Each folding arm of a spraying drone turns on a steel pin between two plastic lugs. The pin is fixed in the arm's knuckle and turns in the lugs, which need a bearing that won't wear oval.

Requirements, with heights from the hinge's middle plane:
- Pin: 5 mm.
- Lug: inner face at 19.5 mm, outer face at 25 mm, bored 7 mm right through, with a recess 10.2 mm across and 1 mm deep in the outer face.
- Knuckle: flat end at 19 mm, 9 mm across. It should not rub on the lug.
- Up to 750 N sideways on each lug with the arm open and locked; folding is by hand, a few times a day.
- Nobody oils it, and it meets dust and pesticide.
- It must not work loose in the lug.
- 8,000 a year.

Slow turning by hand, no oil and a steel pin suit a plain brass bush. C360 cuts freely, and the whole part comes off the bar in one chucking.

The bore is 5.05 mm, so the pin turns without noticeable shake. Over the 5.9 mm length, 750 N presses with 750/(5 x 5.9) = 25 MPa, which brass bears easily at this speed.

The seat is knurled to 7.08 mm for the 7 mm hole, and this press fit keeps the bush from working loose. A chamfer of 0.3 mm starts it straight. The flange, 10 mm across and 1 mm thick, stops it flush with the lug's outer face.

Length is the choice that matters. At 5.9 mm the bush ends at 19.1 mm, so it stands 0.4 mm proud of the lug and 0.1 mm short of the knuckle. If the arm shifts up or down, the knuckle meets brass before it can touch plastic.

The model, in build123d:

```python
"""Hinge bush. z = 0 is the flange's outer face."""

from build123d import *

PIN_D = 5
LUG_OUT = 25
KNUCKLE_H = 38
BUSH_D, BUSH_FLANGE, BUSH_LIP, BUSH_PRESS = 7, 10, 1, 0.08  # knurled on its seat
BUSH_L = LUG_OUT - KNUCKLE_H / 2 - 0.1


def outline(points):
    """A face through corners (x, y); a third number rounds that corner."""
    corners = [p[:2] for p in points]
    if sum(a[0] * b[1] - a[1] * b[0] for a, b in zip(corners, corners[1:] + corners[:1])) < 0:
        corners.reverse()
    face = Face(Wire.make_polygon(corners))
    for x, y, *radius in points:
        if radius and radius[0] > 0:
            face = face.fillet_2d(radius[0], [face.vertices().sort_by_distance((x, y, 0))[0]])
    return face


def turned(profile, axis=Axis.Z):
    """A solid of revolution: corners (radius, z) about Z, or (x, radius) about X."""
    return Solid.revolve(Plane.XZ * outline(profile), 360, axis)


length, seat = BUSH_L, (BUSH_D + BUSH_PRESS) / 2
with BuildPart() as bush:
    add(turned([(PIN_D / 2 + 0.025, 0), (BUSH_FLANGE / 2, 0), (BUSH_FLANGE / 2, -BUSH_LIP), (seat, -BUSH_LIP), (seat, 0.3 - length), (seat - 0.3, -length), (PIN_D / 2 + 0.025, -length)]))

result = bush.part
```
